- Case of a 22 g plug-in battery for a toy quadcopter; a flat base closes it at z = −1.3.
- Datum: craft's centre, u along the pack, v across, +z out of the bay.
- Bay: u = −22.7 to 27, v = ±14.5, mouth at z = 10. The far wall (+u) leans outward. Both end walls have a lower edge at z = 2 with free space beneath. The near one has two notches, 4 mm wide, at v = ±10, which end at z = 3 and leave a sill 1 mm high. Between them, at v = 0, a gap 8.4 mm wide runs right down through the wall for the plug and its collar.
- Beyond the near wall lies a shelf at z = 3.
- Cell: 42 × 25 × 8.5 mm, centred at u = 3, standing on the base.
- Plug: 3.2 × 5.8 mm, centred at u = −24.7, z = 3.1 to 9, with a tail 5.1 mm wide that reaches into the case up to z = 6.65. It must not push out. A rib on the base, up to z = 3.05, shuts the case below the tail and backs the plug from beneath.
- In a drop the pack pulls out with 8.6 N. The user still presses it in with a thumb and frees it with a fingernail.
- 100,000 a year.

The pack has to hold in a drop and open by hand, so one end hooks and the other snaps. Four toes, 1.2 mm long, go under the far wall. Two latches at the plug's end carry about half of the 8.6 N.

Each latch is 4 mm wide and 1.6 mm thick, cut free by slits, and hangs from a lintel that keeps its root from turning. The barb overlaps the bay's edge by 0.65 mm. Its lead-in of 23° lets a thumb push it home, and its 65° back holds but still yields. I estimate 8 N to go in and 11 N to let go, to be tested.

That flexing calls for injection-moulded PA6, used after it has taken up moisture. The shell round the cell is 0.7 mm thick.

A collar holds the plug, and the top edge of a window stops the plug's tail. The collar ends 1.3 mm above the shelf, which leaves room for the nail.

The part in build123d (millimetres):

```python
"""Pack case."""

from math import radians, tan
from build123d import *

CUT = Mode.SUBTRACT
SIDES = (1, -1)
WALL, SKIN, THIN_SKIN = 1, 0.8, 0.7  # wall of the plug's collar, width of a toe, shell round the cell
DRAFT, FINE_DRAFT = 1, 0.6
FLOOR = -2
HULL_SEAM = 2
SHELF = 3
BAY_FROM = -22.7
BAY_TO = 27
BAY_V = 14.5
NOTCH_W = 4
PACK_TOP = 9.2
PACK_GAP = 0.3
NAIL_GAP = 1.3
LATCH_V, LATCH_W, LATCH_T, LATCH_BARB, LATCH_END, TOES, TOE_L = 10, 4, 1.6, 0.95, -0.9, (-12, -8, 8, 12), 1.2
LATCH_ROOT, LATCH_BACK = 7.2, 65  # height of the slits' ends; angle of the barb's back to the pull
PLUG_U = -24.7
PLUG_L = 3.2
PLUG_W = 5.8
PLUG_SHOULDER = 6.7
PACK_RIM = FLOOR + THIN_SKIN
LATCH_CREST = HULL_SEAM - 0.4


def rect(x0, x1, y0, y1, r=0):
    with BuildSketch() as plan:
        with Locations(((x0 + x1) / 2, (y0 + y1) / 2)):
            if r:
                RectangleRounded(abs(x1 - x0), abs(y1 - y0), r)
            else:
                Rectangle(abs(x1 - x0), abs(y1 - y0))
    return plan.sketch


def drafted(plans, z0, z1, draft=DRAFT):
    """The plans raised from height z0 to z1; they narrow toward z1 by the draft."""
    faces = [f if f.normal_at().Z > 0 else -f for plan in (plans if isinstance(plans, list) else [plans]) for f in plan.faces()]
    solids = [extrude(f, amount=abs(z1 - z0), taper=draft, mode=Mode.PRIVATE).solid() for f in faces]
    return [(s if (s.center().Z > 0) == (z1 > z0) else s.mirror(Plane.XY)).moved(Pos(0, 0, z0)) for s in solids]


def raise_plan(plans, z0, z1, draft=DRAFT, mode=Mode.ADD):
    add(drafted(plans, z0, z1, draft), mode=mode)


def pack_plan(inset):
    gap = PACK_GAP + inset
    return rect(BAY_FROM + gap, BAY_TO - gap, gap - BAY_V, BAY_V - gap, max(1 - inset, 0.3))


PACK_END = Pos(BAY_FROM + PACK_GAP, 0) * Rot(0, 0, 180)  # at the plug; +x points out of the pack


def latch_plans(y0, y1, inner=-LATCH_T - 0.3, outer=LATCH_BARB + 0.2):
    """A strip through the end wall at each of the two latches, from y0 to y1 beside its middle."""
    return [PACK_END * rect(inner, outer, s * LATCH_V + y0, s * LATCH_V + y1) for s in SIDES]


def pack_slits():
    """They free the latches."""
    return [plan for s in SIDES for plan in latch_plans(s * LATCH_W / 2, s * (LATCH_W / 2 + 1))]


x, far, collar = BAY_FROM + PACK_GAP, BAY_TO - PACK_GAP, SHELF + NAIL_GAP
back_rise = (LATCH_BARB + 0.3) / tan(radians(LATCH_BACK))
with BuildPart() as barbs:  # a gentle lead-in, and a steep back that holds the pack in a hard landing and yields to a nail
    with BuildSketch(*[Plane.XZ.offset(s * LATCH_V) for s in SIDES]):
        Polygon((-0.3, LATCH_END), (0, LATCH_END), (LATCH_BARB, LATCH_CREST - 0.3), (LATCH_BARB, LATCH_CREST), (-0.3, LATCH_CREST + back_rise), align=None)
    extrude(amount=NOTCH_W / 2 - 0.4, both=True)
with BuildPart() as case:
    raise_plan(pack_plan(0), PACK_RIM, PACK_TOP, FINE_DRAFT)
    raise_plan(rect(PLUG_U - PLUG_L / 2 - WALL, x + 0.5, -PLUG_W / 2 - WALL, PLUG_W / 2 + WALL), collar, PACK_TOP, FINE_DRAFT)  # collar of the plug; a nail goes under it
    raise_plan([rect(far - 0.5, far + TOE_L, v - SKIN / 2, v + SKIN / 2) for v in TOES], PACK_RIM, HULL_SEAM - 0.1, FINE_DRAFT)  # toes, hooked under the bay's far wall
    raise_plan(pack_plan(THIN_SKIN), PACK_RIM, PACK_TOP - THIN_SKIN, FINE_DRAFT, CUT)
    raise_plan(rect(PLUG_U - PLUG_L / 2 - 0.08, PLUG_U + PLUG_L / 2 + 0.08, -PLUG_W / 2 - 0.08, PLUG_W / 2 + 0.08), collar, PACK_TOP, FINE_DRAFT, CUT)
    raise_plan(rect(PLUG_U, x + 1.2, -PLUG_W / 2 + 0.2, PLUG_W / 2 - 0.2), PACK_RIM, PLUG_SHOULDER, FINE_DRAFT, CUT)  # window whose top stops the plug's tail
    # Latches, each on a lintel from the collar to the side wall that keeps its root from turning
    lintels = [pack_plan(THIN_SKIN / 2) & (PACK_END * rect(-LATCH_T, 0, s * (PLUG_W / 2 + WALL), s * BAY_V)) for s in SIDES]
    raise_plan(lintels, PACK_TOP - THIN_SKIN, LATCH_ROOT, FINE_DRAFT)
    raise_plan(latch_plans(-LATCH_W / 2 - 0.5, LATCH_W / 2 + 0.5, -LATCH_T, -0.3), PACK_TOP - THIN_SKIN, LATCH_END, FINE_DRAFT)
    raise_plan(pack_slits(), PACK_RIM, LATCH_ROOT, FINE_DRAFT, CUT)
    raise_plan(latch_plans(-LATCH_W / 2 - 0.5, LATCH_W / 2 + 0.5), PACK_RIM, LATCH_END, 0, CUT)
    add(barbs.part.moved(PACK_END))

result = case.part
```
